- The fixed half of a cover latch: it hangs from the cover's edge and catches the latch's cross pin.
- Datum: x = 0 on the cover's side face, outward positive; z = 0 on its top face.
- Cover: stainless 304, 1.2 mm, edge radius 3 mm.
- Cross pin: 3 mm in diameter, pulled down to rest with its axis at x = 3.8, z = -12. It runs between two legs 15 mm apart.
- Opening the latch raises the pin by about 2.9 mm and then swings it outward.
- Pull: 131 N lasting, 150 N at worst, downward.
- Vibration and damp.
- Four per battery, 8,000 a year.

At 8,000 a year a strip part from a progressive die pays, with its hook formed on a multi-slide, so the strike is one piece of 1.5 mm stainless 304: a head on the cover's top, a leg down its side and a hook.

The head is 25.4 x 8.5 mm, room for spot welds, and lies inward of the bend. The leg is 12.7 mm wide and passes between the latch's legs with just over 1 mm on each side.

The hook has a 2.3 mm inside radius, so the 3 mm pin drops in freely and centres itself at the bottom. It turns through 135 degrees and ends in a 1.5 mm straight lip. The lip rises 1.7 mm above the pin's seat: enough to keep the pin in, and less than the 2.9 mm by which the latch lifts it.

The pin pulls 3.05 mm outside the middle of the leg. At 150 N this gives about 105 MPa in bending and tension, about half the yield strength of annealed 304.

CAD program (OpenSCAD, mm):

```openscad
// Strike. The cover's side face is at x = 3 here and its top face at z = 31.5, not at 0 as in the brief.

$fn = 96;

COVER_TOP = 219;
STRIKE_T = 1.5;
STRIKE_W = 12.7;
STRIKE_HEAD_L = 25.4;
STRIKE_HEAD_W = 8.5;  // the head is as thin as the hook
HOOK_R = 2.3;
HOOK_ANGLE = 135;
HOOK_LIP = 1.5;
LATCH_Z = 187.5;
DRAW_X = 6.8;
DRAW_Z = 19.5;
RIVET_D = 3;

t = STRIKE_T;
top = COVER_TOP - LATCH_Z;
leg = DRAW_X - HOOK_R - t / 2;
root = DRAW_X - 2 * HOOK_R - t - t / 3;  // the head stands back from the bend
bend_x = leg - t / 2 - HOOK_R;  // centre of the upper bend
bend_z = top - HOOK_R;
hook_z = DRAW_Z - RIVET_D / 2 + HOOK_R;  // centre of the hook, at DRAW_X
hook_end = 180 + HOOK_ANGLE;
lip_angle = HOOK_ANGLE - 90;
lap = 1;  // the hook runs this far into the head

function polar(r, a) = r * [cos(a), sin(a)];

function arc(centre, r, from, to) =
    let (n = ceil($fn * abs(to - from) / 360))
    [for (i = [0:n]) centre + polar(r, from + (to - from) * i / n)];

module hook() {
    bend = [bend_x, bend_z];
    draw = [DRAW_X, hook_z];
    lip = polar(HOOK_LIP, lip_angle);

    rotate([90, 0, 0])
        linear_extrude(STRIKE_W, center = true)
            polygon(concat(
                [[root - lap, top + t]],
                arc(bend, HOOK_R + t, 90, 0),
                arc(draw, HOOK_R, 180, hook_end),
                [
                    draw + polar(HOOK_R, hook_end) + lip,
                    draw + polar(HOOK_R + t, hook_end) + lip
                ],
                arc(draw, HOOK_R + t, hook_end, 180),
                arc(bend, HOOK_R, 0, 90),
                [[root - lap, top]]
            ));
}

module head() {
    translate([root - STRIKE_HEAD_W / 2, 0, top])
        linear_extrude(t)
            offset(r = t / 2)
                offset(delta = -t / 2)
                    square([STRIKE_HEAD_W, STRIKE_HEAD_L], center = true);
}

union() {
    hook();
    head();
}
```
